This is the conducting shell of a motor's cable plug. Datum: the motor hood's end face; mm towards the cable, degrees anticlockwise from the keyway seen from there.
- Hood: bore 13.2, with a contact spring at -13.5 and an O-ring at -11.4; an insulator blocks it beyond -16.2, and its 11.4 nose stands in the bore up to -8, its pins up to -0.5. A keyway is open from -9.4, 2.3 wide there and 2.5 near the mouth.
- Locking sleeve: bore 16.35, then a 15.15 collar that pushes forward at +2. Two opposite ribs inside it, 59.7 degrees wide, lie between 0.15 and 2. It turns 42 degrees; the ribs' travel is centred at ±90.
- Contact insert, from the cable's end: nose tapering from 11.55 at +8 to 11.25 at -7.8, 12.2 band seated at +8, groove 1.4 wide down to radius 5.35, at 66 degrees. A spring clip at -46.5 rubs on the shell.
- End nut M15 x 0.75, its thread from +16.4 and its O-ring on a plain 15 at +15.8. At +19.7 a ring clamps the cable's braid on the end face.
- 100 N across the end at +19.7. 20,000 a year.

It must conduct, take a hand's push and hold fine detail, so it is a zinc die casting, nickel plated, with both ends turned.

The nose, 13.1 mm across, reaches 16 mm into the hood. It passes spring and O-ring, and carries the 100 N x 19.7 mm of bending instead of the contacts.

A key 2.4 mm wide at the flange and 2.2 at its front starts at -9.2 with a tapered tip, so it finds the keyway and takes the cable's twist.

The sleeve pushes on a flange 16.2 mm across and 2 thick. Two notches of about 103 degrees in it give the ribs 42 degrees of travel plus 1, and their ends are the stops.

Two cores form the bore and meet at its narrowest place, 11.5 mm. The rear one also forms the insert's step, a rib 1.3 mm wide that clocks it, and a short ramp that presses the spring clip in.

The waist is 15 mm, threaded at its end for the nut.

The part in CadQuery (millimetres):

```python
"""Plug body. Z runs towards the cable, with the hood's end face at z = 40. The key points to -X, at 180 degrees."""

import math
import cadquery as cq

SHUT_OFF = 3
LEAD_IN = 0.5  # chamfer at the thread's end
RING_END = 55
NOSE_D = 16.2
NOSE_END = 40
HOOD_BORE = 13.2
SHELL_TIP, SHELL_BAND, SHELL_BORE, SHELL_WAIST = 24, 30.2, 11.5, 36  # the plug's shell reaches 16 into the hood; its bore is narrowest at the waist
SHELL_KEY, SHELL_KEY_Z, FLARE = (2.4, 8), 30.8, 0.8  # metal key: width, radius; it clocks the plug 1 before the pins reach the sockets' insert
SHELL_SEAT, SHELL_STEP, SHELL_RIB, RIB_ANGLE = 12.3, 48, (1.3, 5.4), 225  # for the socket insert, which goes in from the rear; rib: width, radius
INSERT_PLAY = 0.1
CONTACTS = 9
EARTH_CONTACT = 3
CLIP_RAMP = (0.55, 30)  # lead-in for the clip in the shell's step: length, arc
CONTACT_ANGLES = [(k - 0.5) * 360 / (CONTACTS - 1) for k in range(CONTACTS - 1)]
BAYONET_W = 4.5
BAYONET_Z = (31.2, 33.6)
BAYONET_TURN = 42
STOP_RIB_ARC = 8
PLUG_FLANGE_T = 2
WAIST_D = 15
PLUG_BODY_END = 59.7


def slope(length, degrees):
    return length * math.tan(math.radians(degrees))


def polar(radius, degrees):
    return radius * math.cos(math.radians(degrees)), radius * math.sin(math.radians(degrees))


def half_section(points):
    """The section of a round piece from (diameter, z) points."""
    return cq.Workplane("XZ").polyline([(d / 2, z) for d, z in points]).close()


def sector(inner, outer, middle, arc, z, height):
    """Part of a flat ring between two radii, extruded from height z."""
    plane = cq.Workplane("XY", origin=(0, 0, z))
    ring = plane.circle(outer).circle(inner).extrude(height)
    wedge = (
        cq.Workplane("XY", origin=(0, 0, z))
        .polyline([(0, 0), polar(3 * outer, middle - arc / 2), polar(3 * outer, middle + arc / 2)])
        .close()
        .extrude(height)
    )
    return ring.intersect(wedge)


SHELL_D, SHELL_TURN = HOOD_BORE - INSERT_PLAY, -BAYONET_TURN / 2  # RIB_ANGLE and EARTH_ANGLE are counted in the hood; less SHELL_TURN they count in the shell, whose key is at 180


def key_outline(points):
    """A sketch of (half width, z) points, to be extruded along the key's radius."""
    return cq.Workplane("YZ").polyline([*points, *[(-half, z) for half, z in reversed(points)]]).close()


EARTH_ANGLE = CONTACT_ANGLES[EARTH_CONTACT]
PLUG_FLANGE_END = NOSE_END + PLUG_FLANGE_T
BLADE_W = BAYONET_W + 0.2
BLADE_ARC = 2 * math.degrees(math.asin((BLADE_W + 2 * slope(PLUG_FLANGE_END - BAYONET_Z[1], SHUT_OFF)) / WAIST_D))


def shell_cores():
    """The two cores of the plug's shell, which meet at its waist; the rear one forms the step, the rib and the earth clip's ramp."""
    widen, (rib, reach) = lambda length: 2 * slope(length, 0.55), SHELL_RIB
    front = half_section([(0, SHELL_TIP), (SHELL_BORE + widen(SHELL_WAIST - SHELL_TIP), SHELL_TIP), (SHELL_BORE, SHELL_WAIST), (0, SHELL_WAIST)]).revolve()
    rear = half_section([(0, SHELL_WAIST), (SHELL_BORE, SHELL_WAIST), (SHELL_BORE + widen(SHELL_STEP - SHELL_WAIST), SHELL_STEP), (SHELL_SEAT, SHELL_STEP),
                         (SHELL_SEAT + widen(PLUG_BODY_END - SHELL_STEP), PLUG_BODY_END), (0, PLUG_BODY_END)]).revolve()
    groove = (
        cq.Workplane("XY", origin=(0, 0, SHELL_WAIST))
        .center(reach + 1, 0)
        .rect(2, rib)
        .extrude(RING_END - SHELL_WAIST, taper=0.55)
        .rotate((0, 0, 0), (0, 0, 1), RIB_ANGLE - SHELL_TURN)
    )
    length, arc = CLIP_RAMP
    ramp = (
        half_section([(0, SHELL_STEP - length), (SHELL_BORE, SHELL_STEP - length), (SHELL_SEAT, SHELL_STEP), (0, SHELL_STEP)])
        .revolve()
        .intersect(sector(SHELL_BORE / 4, SHELL_SEAT, EARTH_ANGLE - SHELL_TURN, arc, SHELL_STEP, -length))
    )
    return front, rear.cut(groove).union(ramp)


SHELL_SEAL = [(SHELL_D - 0.5, SHELL_TIP), (SHELL_D, SHELL_TIP + FLARE), (SHELL_D, SHELL_BAND)]
SHELL_THREAD = [(WAIST_D, PLUG_BODY_END - LEAD_IN), (WAIST_D - 2 * LEAD_IN, PLUG_BODY_END)]

width, reach = SHELL_KEY
body = half_section([(0, SHELL_TIP), *SHELL_SEAL, (SHELL_D - 0.1, SHELL_BAND), (SHELL_D - 0.1, NOSE_END), (NOSE_D, NOSE_END), (NOSE_D, PLUG_FLANGE_END),
                     (WAIST_D, PLUG_FLANGE_END), *SHELL_THREAD, (0, PLUG_BODY_END)]).revolve()
key = (
    key_outline([(width / 2 - 0.1 - FLARE, SHELL_KEY_Z), (width / 2 - 0.1, SHELL_KEY_Z + FLARE), (width / 2, NOSE_END)])
    .extrude(-NOSE_D)
    .intersect(cq.Workplane("XY").circle(reach).extrude(NOSE_END))
)
body = body.union(key)
for angle in (90, 270):
    body = body.cut(sector(WAIST_D / 2, NOSE_D, angle, BAYONET_TURN + BLADE_ARC + 2 * STOP_RIB_ARC + 1, NOSE_END, PLUG_FLANGE_T))
for core in shell_cores():
    body = body.cut(core)

result = body
```
